This part holds a position sensor and a motor's circuit board at the rear of a robot joint. Make 400 a year. Heights are from the ledge it stands on.
- Ledge: spigot 121 across and 2 high; three M4 threads on a 130 circle, at 68°, 188° and 308° from the cable side; a 3 mm pin on that circle, opposite the cable side, standing 3 out; three M4 screw heads on that circle, 7 across and 4 high, at 30°, 150° and 270°.
- Surrounding bore: 142.
- To be bridged: a brake 88 across, up to 24, and encoder rings up to 66 across, whose tracks lie at 34.
- Encoder bearing: 37 across, 4 wide, from 35; it slides in. The hub inside it, 30 across, reaches up to 41, and leads pass through its middle.
- Sensor: 10 × 24 × 3, centred at radius 27 on the cable side, its face at 35. It has two M2 threads 18 apart and two 2 mm pegs 9 apart.
- Board: underside at 44, on 3 mm spacers at three M3 points on a 130 circle, at 60°, 180° and 300° from the cable side.
- The board's power stage gives off heat that must reach the ledge. A silicone pad of 3 W/mK, 60 × 18 and squeezed to 3, leads it from the board to this part; its middle lies at radius 29, at 120° from the cable side, with its long side across that radius.
- Leads rise on the cable side.

The sensor must sit true to the encoder bearing, and the bearing true to the ledge. I therefore turn the part from 6061-T6 as a cup, with rim, bearing seat and floor on one axis, and then mill the wall away to three legs. Separate pillars would each add their own error, and would carry less heat.

Each leg is about 28 wide and 9.5 thick. Less the screw holes, the three have some 750 mm² and are 35 long, so they pass heat at 0.035 / (167 × 0.00075) = 0.28 K/W. The pad ahead of them adds 0.003 / (3 × 0.00108) = 0.93 K/W. Between pad and legs the heat crosses the floor, mostly to the two legs beside the pad: some 30 long and 45 wide each way, which adds about 0.03 / (167 × 2 × 0.006 × 0.045) = 0.33 K/W. The gaps between them clear the screw heads on the ledge. They don't leave the brake in reach, as the bore surrounds them: board and part must come off first.

The floor is 6 thick. The sensor lies in a slot 3 deep, which brings its face level with the floor's underside at 35. A notch 28 wide lets the leads up. A slot across one leg takes the pin, which fixes the angle while the spigot does the centring. The M4 heads are sunk 6.3, clear of the board.

CAD program (CadQuery, mm):

```python
"""Drive plate 32. Centres the output encoder on its reader, and leads the board's heat down its legs into carrier and housing.
The ledge is the carrier's, and lies at z = 113; z runs toward the joint's rear, and x toward the cable side, where the joint's neck is."""

import math
import cadquery as cq

REGISTER = 0.03
FLOAT = 0.01
PILOT_H, CARRIER_T, LEDGE_T, PLATE_T = 3, 8, 6, 6
HUB_H = 4
READ_GAP = 1
PILLAR = 3
PLATE_DOWEL = (3, 8, 3)
PILLAR_START = 60
NOTCH_R = 4.5
READER, READER_SCREWS, READER_PEGS, READER_PEG, READER_SUNK = (10, 24, 3), 18, 9, 2, 1.5
PITCH = {3: 0.5}
CLEARANCE = {2: 2.4, 4: 4.5}

# One size of joint. Screws are (thread, length); the stations along z follow from the sizes.
d, wall = 152, 5
brim_z, seal_plate_t = 50, 7
stack, winding = 30, 7
brake, brake_h, hub_lift = 88, 22, 2
tracks = (27, 33)
leg, leg_screw, leg_angle = 28, (4, 40), 8
tube_bearing = (30, 37, 4)
holes_r, notch_x, notch_w = 65, 48, 28

room_r = d / 2 - wall
seal_plate_end = brim_z + 0.5 + seal_plate_t
stack_z = seal_plate_end + 1.5 + winding
stack_end = stack_z + stack
floor_z = stack_end + winding + PILOT_H + 1
ledge_z, brake_z = floor_z + LEDGE_T, floor_z + CARRIER_T
hub_z = brake_z + brake_h + hub_lift
track_z = hub_z + 2 * HUB_H
plate_z = track_z + READ_GAP
plate_end, tube_top = plate_z + PLATE_T, plate_z + tube_bearing[2]
pillar_r, leg_r = holes_r, holes_r - 4.5

# Under its head; its tip ends inside the carrier.
leg_screw_z = floor_z + 0.7 + leg_screw[1]


def plate_section():
    """A cup, of whose wall three legs are left; the encoder bearing slides in its floor"""
    r, seat, lip = room_r - 1, (tube_bearing[1] + FLOAT) / 2, tube_top + 0.5
    return cq.Workplane("XZ").polyline([
        (leg_r, ledge_z + 0.3), (leg_r + 0.3, ledge_z),
        (r - 0.3, ledge_z), (r, ledge_z + 0.3),
        (r, plate_end - 0.5), (r - 0.5, plate_end),
        (seat - 1 + 0.3, plate_end), (seat - 1, plate_end - 0.3),
        (seat - 1, lip), (seat, lip),
        (seat, plate_z + 0.3), (seat + 0.3, plate_z),
        (leg_r, plate_z),
    ]).close()


def notch(x, width, z, height):
    """The way of the leads past a plate, open toward the neck."""
    return (
        cq.Workplane("XY", origin=(x, 0, z))
        .box(60, width, height, centered=(False, True, False))
        .edges("|Z and <X")
        .fillet(NOTCH_R)
    )


part = plate_section().revolve(360, (0, 0, 0), (0, 1, 0))

ledge = cq.Workplane("XY", origin=(0, 0, ledge_z))
legs = ledge.polarArray(pillar_r, PILLAR_START, 360, 3).rect(leg, leg).extrude(plate_z - ledge_z)
part = part.cut(
    cq.Workplane("XY", origin=(0, 0, ledge_z)).circle(room_r).extrude(plate_z - ledge_z).cut(legs)
)

part = part.cut(notch(max(notch_x - 2, brake / 2), notch_w, ledge_z - 1, plate_end - ledge_z + 2))
part = part.cut(notch(tracks[0] - READER[0] / 2 - 0.5, READER[1] + 2 * NOTCH_R, plate_z, READER[2]))

# Under the leg that stands opposite the neck.
part = part.cut(
    cq.Workplane("XY", origin=(-pillar_r, 0, ledge_z))
    .box(leg, PLATE_DOWEL[0] + REGISTER, 2 * PLATE_DOWEL[2] + 1)
)

top = cq.Workplane("XY", origin=(0, 0, plate_end))
part = (
    part.copyWorkplane(top)
    .polarArray(pillar_r, PILLAR_START + leg_angle, 360, 3)
    .cboreHole(CLEARANCE[leg_screw[0]], 2 * leg_screw[0], round(plate_end - leg_screw_z, 1))
)
part = (
    part.copyWorkplane(top)
    .pushPoints([(tracks[0], side * READER_SCREWS / 2) for side in (-1, 1)])
    .cboreHole(CLEARANCE[2], 4.2, READER_SUNK)
)
part = (
    part.copyWorkplane(top)
    .pushPoints([(tracks[0], side * READER_PEGS / 2) for side in (-1, 1)])
    .hole(READER_PEG)
)

# Tapped holes for the pillars
tap_depth = 7
core_r = (PILLAR - PITCH[PILLAR]) / 2
core_depth = math.ceil(tap_depth + 2.5 * PITCH[PILLAR])
tapped = (
    cq.Workplane("XZ")
    .polyline([
        (0, 0.3), (PILLAR / 2, 0.3), (PILLAR / 2, -tap_depth), (core_r, -tap_depth),
        (core_r, -core_depth), (0, -core_depth - 0.6 * core_r),
    ])
    .close()
    .revolve(360, (0, 0, 0), (0, 1, 0))
    .val()
)
part = part.cut(
    cq.Workplane("XY", origin=(0, 0, plate_end))
    .polarArray(pillar_r, PILLAR_START, 360, 3)
    .eachpoint(lambda place: tapped.moved(place), True)
)

result = part
```
